A tube in a drone's left wing acts as a torque tube. At the wing root its torque has to go into the root rib.

- Datum: the tube's axis, and the rib's inner face, which is square to it.
- Tube: 32 mm outside diameter, carbon, running outboard from the rib.
- Rib: 3 mm plywood, solid from the tube to 50 mm ahead of it.
- Worst torque: 21 N m, either way.
- Wing skins, inside: 25 mm above and 23 mm below the axis at the tube, 24 and 25 mm at 45 mm ahead.
- Spar: a cap under each skin begins 11.6 mm behind the axis, and the web between them 16.1 mm behind. A latch seat begins 50 mm ahead.
- Outboard, 50 mm of tube is free.
- The wing is closed for good after assembly.
- 200 a year.

The edge of a 3 mm rib is too short a bond for 21 N m, so the collar adds length on the tube and area on the rib. It is sintered PA12, because its flange follows the wing section and it exists in two hands.

The barrel is 20 mm long with 2 mm walls. The spar caps stop the flange at 11 mm behind the axis, and the web, 0.1 mm behind the tube, leaves no room for a closed ring. So the ring is cut off at 11 mm too and wraps about 266° of the tube. That leaves some 1,490 mm² of glue: 21,000/16/1,490 = 0.9 MPa.

A 2 mm flange lies on the rib. It fills the height between the skins with 0.5 mm to spare and reaches 45 mm forward, so its glue works at a longer lever than the tube's radius. A tapering gusset, 2 mm thick, joins barrel and flange, so that the flange doesn't peel off the rib.

The model, in CadQuery:

```python
"""Left sleeve collar, in the wing's coordinates: y runs forward, z up, and outboard is toward -x.

The axis of the tube (the main sleeve) lies at y = 0, z = 10, and the rib's inner face at x = -108.2.
"""

import math
import cadquery as cq

SKIN = 0.8  # wing, tail and control surface skins
PLY = 3
GLUE = 0.1  # bond line
JOINER_AT = 600
ROOT_X, TIP_X = 105, 1583
ROOT_LE, ROOT_CHORD, TIP_LE, TIP_CHORD = 464, 379, 544, 182
THICKNESS, CAMBER = 0.13, 0.03  # NACA 3413
ROOT_GAP = 0.2  # to each side of the root joint
MAIN_JOINER, MAIN_D = (0, 10), 30  # y, z
SLEEVE_COLLAR = (20, 45)  # length, and how far its flange reaches forward
BOOM_BLOCKS = {"front": (-11, 78)}  # hard points between the two boom ribs
RIBS = {"Root rib": ROOT_X + ROOT_GAP + PLY / 2}


def steps(start, end, count):
    return [start + (end - start) * k / count for k in range(count + 1)]


def foil(fraction, side, thickness, camber):
    """Height of a NACA four-digit section over its chord."""
    f = fraction
    half = 5 * thickness * (0.2969 * math.sqrt(f) - 0.126 * f - 0.3516 * f ** 2 + 0.2843 * f ** 3 - 0.1036 * f ** 4)
    return camber * (1 - ((f - 0.4) / (0.4 if f < 0.4 else 0.6)) ** 2) + side * half


def foil_point(section, fraction, side, grow=0):
    """(y, z) on the section (leading edge, chord, thickness, camber), so far outside it."""
    edge, chord, *shape = section
    a, b = max(fraction - 1e-4, 0), fraction + 1e-4
    way = cq.Vector(side * (foil(b, side, *shape) - foil(a, side, *shape)), side * (b - a)).normalized() if fraction else cq.Vector(1, 0)
    return edge - fraction * chord + way.x * grow, foil(fraction, side, *shape) * chord + side * 0.1 * fraction + way.y * grow


def foil_points(section, grow=0, last=1):
    """From the trailing edge over the top and back underneath; last cuts it short."""
    fractions = [last * (1 - math.cos(math.radians(angle))) for angle in steps(0, 90, 16)]
    return [foil_point(section, f, side, grow) for side, run in ((1, fractions[::-1]), (-1, fractions[1:])) for f in run]


def foil_wire(x, section, grow=0, last=1):
    points = foil_points(section, grow, last)
    return (
        cq.Workplane("YZ", origin=(x, 0, 0))
        .spline(points, parameters=list(range(len(points))), scale=False)
        .close()
        .val()
    )


LAND = 0.4  # the skins lie on each other so far at the trailing edge


def wing_section(x):
    """The inside of the wing's skin."""
    t = (x - ROOT_X) / (TIP_X - ROOT_X)
    return JOINER_AT - ROOT_LE - t * (TIP_LE - ROOT_LE) - SKIN, ROOT_CHORD + t * (TIP_CHORD - ROOT_CHORD) - SKIN - LAND, THICKNESS, CAMBER


def wing_body(grow, start, end, last=1):
    return cq.Solid.makeLoft([foil_wire(x, wing_section(x), grow, last) for x in (start, end)], True)


SPAR_START = RIBS["Root rib"] + PLY / 2  # the root rib stays whole, since it takes the wing's torque to the joiners


def round_sleeve(wall, start, end):
    return (
        cq.Workplane("YZ", origin=(start, *MAIN_JOINER))
        .circle((MAIN_D + 2 + 2 * GLUE + 2 * wall) / 2)
        .extrude(end - start)
    )


def make_right_sleeve_collar():
    """Passes the main sleeve's torque to the root rib."""
    (length, reach), start, back = SLEEVE_COLLAR, SPAR_START + GLUE, BOOM_BLOCKS["front"][0]
    flange = cq.Workplane("XY", origin=(start, back, -20)).box(2, reach - back, 60, centered=False)
    web = (
        cq.Workplane("XY", origin=(0, 0, MAIN_JOINER[1]))
        .polyline([(start, 0), (start + length, 0), (start + length, MAIN_D / 2 + 2), (start + 2, reach), (start, reach)])
        .close()
        .extrude(1, both=True)
    )
    behind = cq.Workplane("XY", origin=(ROOT_X, -40, -20)).box(start + length + 1 - ROOT_X, back + 40, 60, centered=False)
    return (
        round_sleeve(2, start, start + length)
        .union(flange)
        .union(web)
        .intersect(cq.Workplane(obj=wing_body(-0.5, ROOT_X, start + length + 5, 0.9)))
        .cut(round_sleeve(0, ROOT_X, start + length + 1))
        .cut(behind)
    )


part = make_right_sleeve_collar()

result = part.mirror("YZ")
```
